Two of these span the tank of a field sprayer, hold it down and carry a 10 kg spray head on a flat bridge plate; that makes 120 a year. Taking y from the centre plane and z from the ground, each foot stands on a panel face at y = ±352, over M6 nuts at z = 474, 21 mm either side of the hoop's middle. The bridge's underside is at z = 909, with M6 screws at y = ±190. Flat side braces need M6 threads at y = ±312, z = 807 and y = ±264, z = 863, on one sloping face. The tank is 318 mm to each side up to z = 768, then steps in to 222 mm at z = 845; 22 mm rubber blocks go between its shoulder and the hoop, into a gap of 18 mm. The vehicle works on 15 degree slopes, outdoors.

The brace points lie on a line about 49 degrees from level, so I make the hoop of five straight runs: two legs, two slopes and a top. It is one strip of 3 mm S235, laser cut, with its lips folded first and then the arch, and powder coated.

The web is 36 mm wide, with a lip along each edge turned in at 45 degrees, 62 mm over all. The lips stiffen each run, but must be open at the corners so that the strip can bend. There the bare web works alone, and the lips' bends and reliefs leave only 28 mm of its width, with 28 × 3² / 6 = 42 mm³. On a 15 degree slope the head pushes sideways with 25 N, of which the hoop nearer to it takes two thirds, 8.4 N a leg; over the 283 mm from the foot's screws to the lower corner that is 2.4 N m and 57 MPa. The upper corner, 435 mm above the screws, gets 3.7 N m from this push. The head's weight bends it too: the same hoop takes two thirds of the 98 N, 33 N a leg, and with the corner 130 mm inward of the leg that is up to 4.3 N m. Together that is at most 8.0 N m and 190 MPa, against the 235 MPa at which S235 yields. The rubber blocks, squeezed by almost 4 mm, spread the hoop as well. That push fades as the hoop gives, so it can set the corners a little but not break them. Harder jolts go through the rubber blocks into the tank, so those blocks must be fitted.

Each foot is a flat 62 mm pad for its two screws, with the lips ending above it. Clinch nuts take the bridge and brace screws, as their backs face the tank.

The part in CadQuery (millimetres):

```python
"""Hoop."""

import math
import cadquery as cq
from cadquery import Vector

BODY_Y = 350
SHEET = 2
PANEL_OUT = BODY_Y + SHEET
PANEL_LOW = 491
PANEL_FOOT = 455
PANEL_SCREW_Z = 474
CLEAR_M6 = 6.6
CLINCH_HOLE = 8.7
HOOP_T = 3
HOOP_WEB = 18
HOOP_LIP = 13
HOOP_SCREWS = 21
HOOP_OUT, HOOP_KNEE, HOOP_TOP_Y, HOOP_TOP = PANEL_OUT + HOOP_T, 757, 225, 909
BRACE_SCREWS = (66, 140)
BRIDGE_SCREW_Y = 190
X, Y, Z = Vector(1, 0, 0), Vector(0, 1, 0), Vector(0, 0, 1)


def sides(ring):
    return list(zip(ring, ring[1:] + ring[:1]))


def normal(ring):
    return sum((Vector(a).cross(Vector(b)) for a, b in sides(ring)), Vector()).normalized()


def folded(t, into, *faces, gap=0.25):
    """Bent sheet from the faces of one of its sides, each as (x, y, z) or (x, y, z, corner radius); the metal lies toward into.
    A face is bent from the first one that shares an edge with it. Other shared edges are open seams."""
    rings = [[tuple(p[:3]) for p in face] for face in faces]
    if normal(rings[0]).dot(into) < 0:
        rings[0].reverse()

    back, bends, bent = {}, [], set()
    for k, ring in enumerate(rings):
        shared = [(j, a, b) for j in range(k) for a, b in sides(rings[j]) if a in ring and b in ring]
        for count, (j, a, b) in enumerate(shared):
            if (a, b) in sides(ring):
                ring.reverse()
            along, n, m = (Vector(b) - Vector(a)).normalized(), normal(rings[j]), normal(ring)
            angle, outside = n.getAngle(m), along.cross(m).dot(n) > 0
            half = math.tan(angle / 2)
            back[a, b] = back[b, a] = t * outside * half + (gap if count else t * half)
            if not count:
                bends.append((a, b, along, n, math.degrees(angle), outside))
                bent |= {(a, b), (b, a)}

    solids, spans = [], {}
    for ring, face in zip(rings, faces):
        n, points, edges = normal(ring), [], sides(ring)
        for before, after in zip(edges[-1:] + edges, edges):
            u, v = ((Vector(b) - Vector(a)).normalized() for a, b in (before, after))
            du, dv = back.get(before, 0), back.get(after, 0)
            corner = Vector(after[0]) + (v * du - u * dv) * (1 / u.cross(v).dot(n))
            points.append(corner)
            clear = t / 2 * (before in bent and after in bent)
            spans.setdefault(before, []).append(corner - u * clear)
            spans.setdefault(after, []).append(corner + v * clear)
        flat = cq.Face.makeFromWires(cq.Wire.makePolygon(points, close=True))
        for *p, corner_radius in (p for p in face if len(p) > 3):
            nearest = min(flat.Vertices(), key=lambda vertex: (vertex.Center() - Vector(*p)).Length)
            flat = flat.fillet2D(corner_radius, [nearest])
        solids.append(cq.Solid.extrudeLinear(flat, n * t))

    for a, b, along, n, angle, outside in bends:
        first, second = (sorted((p - Vector(a)).dot(along) for p in spans[edge]) for edge in ((a, b), (b, a)))
        p, q = (
            Vector(a) + n.cross(along) * back[a, b] + along * s
            for s in (max(first[0], second[0]), min(first[1], second[1]))
        )
        section = cq.Face.makeFromWires(cq.Wire.makePolygon([p, q, q + n * t, p + n * t], close=True))
        start, way = (p + n * (2 * t), along * -1) if outside else (p - n * t, along)
        solids.append(cq.Solid.revolve(section, angle, start, start + way))
    return solids[0].fuse(*solids[1:]).clean()


def inset(line, by):
    """An open line of (u, v), moved to its left with mitred corners."""
    lefts = [Z.cross(Vector(q) - Vector(p)).normalized() for p, q in zip(line, line[1:])]
    moves = [(a + b) * (1 / (1 + a.dot(b))) for a, b in zip(lefts[:1] + lefts, lefts + lefts[-1:])]
    return [(u + by * m.x, v + by * m.y) for (u, v), m in zip(line, moves)]


def strip(rail, other):
    """The faces between two lines of corners."""
    return [[a, b, d, c] for a, b, c, d in zip(rail, rail[1:], other, other[1:])]


SLOPES = [
    cq.Plane((0, side * HOOP_OUT, HOOP_KNEE), X * -side, (0, side * (HOOP_TOP - HOOP_KNEE), HOOP_OUT - HOOP_TOP_Y))
    for side in (-1, 1)
]


def arch(half_line, web, lip):
    """The corners of a hoop over the vehicle: both edges of its web, and of its two lips, which fall away at 45 degrees."""
    line = [*half_line, *[(-y, z) for y, z in half_line[::-1]]]
    return (
        [[(way * web, y, z) for y, z in line] for way in (-1, 1)],
        [[(way * (web + lip), y, z) for y, z in inset(line, lip)] for way in (-1, 1)],
    )


def foot(y):
    return [(half, y, neck - 10, 6), (half, y, PANEL_FOOT + 1, 10), (-half, y, PANEL_FOOT + 1, 10), (-half, y, neck - 10, 6)]


neck = PANEL_LOW + 7
webs, rims = arch(((HOOP_OUT, neck), (HOOP_OUT, HOOP_KNEE), (HOOP_TOP_Y, HOOP_TOP)), HOOP_WEB, HOOP_LIP)
for rim in rims:  # the lips run out above the side panel
    rim[0], rim[-1] = (*rim[0][:2], neck + 20), (*rim[-1][:2], neck + 20)
faces, half = strip(*webs), HOOP_WEB + HOOP_LIP
faces[0] += foot(HOOP_OUT)
faces[-1][2:2] = foot(-HOOP_OUT)[::-1]

hoop = cq.Workplane(
    obj=folded(HOOP_T, Y * -1, *faces, *strip(webs[0], rims[0]), *strip(webs[1], rims[1]), gap=0.6)
)

across = cq.Workplane("XZ")
hoop = (
    hoop
    .cut(
        across.pushPoints([(way * HOOP_SCREWS, PANEL_SCREW_Z) for way in (-1, 1)])
        .circle(CLEAR_M6 / 2)
        .extrude(HOOP_OUT, both=True)
    )
    .cut(across.pushPoints([(0, PANEL_SCREW_Z)]).slot2D(14 + 3, 3).extrude(HOOP_OUT, both=True))
    .cut(across.pushPoints([(0, z) for z in (548, 620, 700)]).slot2D(28 + 3, 3, 90).extrude(HOOP_OUT, both=True))
    .cut(across.pushPoints([(0, z) for z in (584, 660, 728)]).circle(3.5 / 2).extrude(HOOP_OUT, both=True))
)

for plane in SLOPES:
    slope = cq.Workplane(plane).workplane(offset=-HOOP_T - 1)
    hoop = hoop.cut(
        slope.pushPoints([(0, s) for s in BRACE_SCREWS]).circle(CLINCH_HOLE / 2).extrude(HOOP_T + 2)
    ).cut(slope.pushPoints([(0, (88 + 118) / 2)]).slot2D(30 + 3, 3, 90).extrude(HOOP_T + 2))

hoop = hoop.cut(
    cq.Workplane("XY", origin=(0, 0, HOOP_TOP - HOOP_T))
    .pushPoints([(0, side * BRIDGE_SCREW_Y) for side in (-1, 1)])
    .circle(CLINCH_HOLE / 2)
    .extrude(HOOP_T)
)

result = hoop
```
